This ring centres a pallet's clamping pin in a robot coupling and is the main face the pallet half pulls up against. Datum: the joint plane and the pin's axis.

The pin has a cone of 40 mm diameter at the joint plane, narrowing by 7° a side over 5 mm. The pallet half's flat face must come to rest at the joint plane, with the pin within 0.02 mm of centre. The aluminium housing offers a 57 mm seat whose floor is 5 mm behind the joint plane; inside 40 mm diameter the floor is open. Purge air at 2 bar arrives through a 3 mm hole in that floor, 23.5 mm from the axis. It must blow over the joint face and also feed four 2 mm holes on the same circle.

Clamping force reaches 18 kN, and the pallet's weight adds 2.9 kN sideways. It acts 228 mm out from the joint plane, so it also tips the joint with 670 N m. Four 16 mm steel pads, level with the ring's front, help to bear this; they sit 49 mm to either side of the axis and 20.5 mm above and below it. Expect chips, coolant and a million changes. We make 500 a year.

A million seatings among chips call for a hard, stainless surface, so the ring is turned from 420, hardened and ground on taper, rim and both faces.

The bore follows the pin's cone with 0.015 mm of radial play, about half of which the press fit takes up. With none, the cone could seat first and hold the faces apart. A 0.5 mm lead-in opens its mouth.

The rim is 57.05 mm, a light press in the aluminium seat. The ring is 5 mm thick, so it lies on the floor and its front is at the joint plane.

A groove in the back, 3 mm wide and 2 mm deep on a 47 mm circle, joins the air inlet to the four feed holes; the seat's floor closes it. Six 1 mm jets lead from it to the front. The lands on either side of the groove leave about 800 mm² on the floor, so 18 kN presses the aluminium with 23 MPa.

The pallet's moment tips the load onto the lower edge. The outer land has about 150 mm² in its lowest 100°, and the two lower pads together have as much, some 22 mm below the axis on average. There 670 N m makes 30 kN, or 100 MPa. Even twice that at the very edge is well below the 500 MPa or so at which the housing's 7075-T6 yields.

The pin has to pull with the same 30 kN, though, and the clamp gives less: 18 kN holds at most 510 N m about the pads' lower edges, 28.5 mm below the axis. So the pallet half's face seats at the joint plane, but under the full moment its upper side lifts off. No change to the ring cures that; the coupling must be larger, with more clamping force and its pads farther above and below the axis.

The model, in build123d:

```python
"""Taper ring."""

from math import cos, radians, sin, tan
from build123d import *

LEAD = 0.5  # lead-in at the bore's mouth
EDGE = 0.3  # chamfers of the rim
PIN_D = 40
TAPER_ANGLE = 7
ROOT_R = 0.5
TAPER_SLOPE = tan(radians(TAPER_ANGLE))
RING_D, RING_L, TAPER_PLAY = 57, 5, 0.015  # pressing the ring in takes up half of the taper's play
GALLERY_D, GALLERY_W, GALLERY_DEPTH, JET_D, JETS = 47, 3, 2, 1, 6
RING_PRESS = 0.05
JET_PLACES = [(GALLERY_D / 2 * sin(radians(360 / JETS * k)), GALLERY_D / 2 * cos(radians(360 / JETS * k))) for k in range(JETS)]


def outline(corners, plane=Plane.XY):
    """The face inside these corners, each rounded with its radius."""
    if sum(a[0] * b[1] - a[1] * b[0] for a, b in zip(corners, corners[1:] + corners[:1])) < 0:
        corners = corners[::-1]
    with BuildSketch(plane) as sketch:
        with BuildLine():
            Polyline([c[:2] for c in corners], close=True)
        make_face()
        for u, v, *radius in corners:
            if radius and radius[0]:
                fillet(sketch.vertices().sort_by_distance((u, v, 0))[0], radius[0])
    return sketch.sketch


def taper_r(z, play=0):
    return PIN_D / 2 + play - z * TAPER_SLOPE


r, inner, outer, floor = (RING_D + RING_PRESS) / 2, (GALLERY_D - GALLERY_W) / 2, (GALLERY_D + GALLERY_W) / 2, RING_L - GALLERY_DEPTH
with BuildPart() as ring:
    with BuildSketch(Plane.XZ):
        add(outline([(taper_r(0, TAPER_PLAY) + LEAD, 0), (r - EDGE, 0), (r, EDGE), (r, RING_L - EDGE), (r - EDGE, RING_L),
                     (outer, RING_L), (outer, floor, ROOT_R), (inner, floor, ROOT_R), (inner, RING_L),
                     (taper_r(RING_L, TAPER_PLAY), RING_L), (taper_r(LEAD, TAPER_PLAY), LEAD)]))
    revolve(axis=Axis.Z)
    with Locations(JET_PLACES):
        Hole(JET_D / 2)

result = ring.part
```
